This upright plate closes the front of a lifting carriage and carries three guide blocks for a vertical arm. Heights count from its lower edge, sides from its centre line, seen from inside.
- Blocks: 42 mm wide, centred at heights 39, 140 and 241 mm, each with four M5 threads 7 mm deep on a 32 mm square. Their backs lie 12 mm behind the outer face, and they must stand in one line.
- Load: 3 kN on any block, in any horizontal direction.
- Side plates: 192 mm apart and 281 mm high. Pins of 6 mm at heights 64 and 228 mm, and M6 screws from the right at 90, 190 and 272 mm, all 7 mm behind the outer face.
- Left inner corner: a bar held by four M6, 19 mm from the edge, at 146, 182, 218 and 254 mm.
- Base: two M6 from below, 75 mm either side, 7 mm behind the outer face.
- No screw head may stand proud in front.
- Dry hall; 200 a year.

Three blocks in one line call for one seat cut in one pass. I take 15 mm S235 plate, laser-cut, then mill a groove 3 mm deep over the full height. It is 44 mm wide for 42 mm blocks: they are pushed against the right flank, and the other side stays free.

The groove leaves 12 mm of plate. Counterbores 5.2 mm deep sink the 5 mm heads of the block screws and leave 6.8 mm under them. At 3 kN, each of four M5 carries 0.75 kN in direct pull. A push to the right goes into the flank; to the left only friction holds. Four M5 of class 8.8, tightened to 6 kN each, press with 24 kN, and at a friction of 0.15 they hold 3.6 kN.

The plate's thickness is set by its edges: an M6 thread 7 mm behind the outer face keeps 4 mm of steel on one side and 5 mm on the other. The bar's threads are blind, 8.5 mm deep, and their drill points end 2 mm short of the outer face. The edges are milled in the same position as the groove, so width and flank agree. Paint protects the wall; the groove, the milled edges, the face under the bar and all holes stay bare.

The part in CadQuery (millimetres):

```python
"""Front wall. z = 0 is the outer face. The three blocks lie in one groove, against its flank at +x."""

import math
import cadquery as cq

PITCH = {4: 0.7, 5: 0.8, 6: 1, 8: 1.25, 16: 2}
CLEAR = {4: 4.5, 5: 5.5, 6: 6.6, 8: 9, 10: 11}
COUNTERBORE = {4: 8, 5: 9.5, 6: 11, 8: 15}
DRILL_POINT = 118
DOWEL_GRIP = 0.02  # the hole that holds a dowel is reamed so much under
RAM = 110
RAIL_BED = 10
BLOCK_W = 42
BLOCK_H = 28
BLOCK_BOLTS, BLOCK_LOW, BLOCK_PITCH = 32, 39, 101
BLOCK_SEAT = 5.2  # depth of the counterbores in the walls
BLOCK_TOP = RAM / 2 + RAIL_BED + BLOCK_H
FRONT_BLOCKS = [BLOCK_LOW + k * BLOCK_PITCH for k in range(3)]
FRONT = -105
BOX_W = 230
WALL_H = 281
CROSS_T = 15
SIDE_T = 20
LAND = 1
SIDE_IN = BOX_W / 2 - SIDE_T
CROSS_W = 2 * (SIDE_IN + LAND)
FRONT_T = -FRONT - BLOCK_TOP
GROOVE_PLAY = 2  # beside the front blocks, opposite their reference edge
FRONT_LINE = FRONT + 7
FRONT_SCREW_ZS = (90, 190, 272)
EDGE_THREAD = 13
BAR_Z = 200
BAR_LINE = 19
BAR_CROSS_ZS = (-54, -18, 18, 54)
BAR_THREAD = 8.5  # blind, for the corner bar's screws
WALL_DOWEL = 6
WALL_DOWEL_L = 16
WALL_DOWEL_OUT = 6
WALL_DOWEL_ZS = (64, 228)
CROSS_SCREW_Y = 75
FOOT_THREAD = 15


def corners(width, height, x=0, y=0):
    """The four points of a rectangular hole pattern."""
    return [(x + i * width / 2, y + j * height / 2) for i, j in ((-1, -1), (1, -1), (1, 1), (-1, 1))]


def point_length(d):
    return d / 2 / math.tan(math.radians(DRILL_POINT / 2))


def blind_hole(d, depth, core, drilled):
    """The room of a reamed or tapped blind hole, over its deeper drilled one."""
    return (
        cq.Workplane("XZ")
        .polyline([(0, 0), (0, -drilled - point_length(core)), (core / 2, -drilled), (core / 2, -depth), (d / 2, -depth), (d / 2, 0)])
        .close()
        .revolve(360, (0, 0), (0, 1))
        .val()
    )


def tapped(size, depth):
    return blind_hole(size, depth, size - PITCH[size], depth + 3 * PITCH[size])


def reamed(d, depth, beyond=1):
    return blind_hole(d, depth, round(d) - 0.2, depth + beyond)


DOWEL_IN = WALL_DOWEL_L - WALL_DOWEL_OUT + 1
DOWEL_BEYOND = 0.5
FRONT_HOLES = [p for z in FRONT_BLOCKS for p in corners(BLOCK_BOLTS, BLOCK_BOLTS, 0, z)]
FRONT_MIDDLE = FRONT_LINE - FRONT
CROSS_BAR_HOLES = [(BAR_LINE - CROSS_W / 2, BAR_Z + z) for z in BAR_CROSS_ZS]


def right_edge(heights, middle):
    """Places on the upright edge of a cross wall at +x, looking out."""
    return cq.Workplane("YZ", origin=(CROSS_W / 2, 0, middle)).pushPoints([(y, 0) for y in heights])


def left_edge(heights, middle):
    return cq.Workplane("ZY", origin=(-CROSS_W / 2, 0, middle)).pushPoints([(0, y) for y in heights])


def lower_edge(xs, middle):
    return cq.Workplane("XZ", origin=(0, 0, middle)).pushPoints([(x, 0) for x in xs])


def cross_wall(screw_zs, middle):
    """The plate with the holes in its edges, which lie at z = middle."""
    dowel_hole = reamed(WALL_DOWEL - DOWEL_GRIP, DOWEL_IN, DOWEL_BEYOND)
    return (
        cq.Workplane("XY")
        .box(CROSS_W, WALL_H, CROSS_T, centered=(True, False, False))
        .cut(right_edge(screw_zs, middle).eachpoint(tapped(6, EDGE_THREAD), True))
        .cut(right_edge(WALL_DOWEL_ZS, middle).eachpoint(dowel_hole, True))
        .cut(left_edge(WALL_DOWEL_ZS, middle).eachpoint(dowel_hole, True))
        .cut(lower_edge((-CROSS_SCREW_Y, CROSS_SCREW_Y), middle).eachpoint(tapped(6, FOOT_THREAD), True))
    )


groove = (
    cq.Workplane("XY")
    .box(BLOCK_W + GROOVE_PLAY, WALL_H, CROSS_T, centered=False)
    .translate((-BLOCK_W / 2 - GROOVE_PLAY, 0, FRONT_T))
)
bar_holes = (
    cq.Workplane("XY", origin=(0, 0, CROSS_T))
    .pushPoints(CROSS_BAR_HOLES)
    .eachpoint(tapped(6, BAR_THREAD), True)
)

wall = (
    cross_wall(FRONT_SCREW_ZS, FRONT_MIDDLE)
    .cut(groove)
    .copyWorkplane(cq.Workplane("YX"))
    .pushPoints([(y, x) for x, y in FRONT_HOLES])
    .cboreHole(CLEAR[5], COUNTERBORE[5], BLOCK_SEAT)
    .cut(bar_holes)
)

result = wall
```
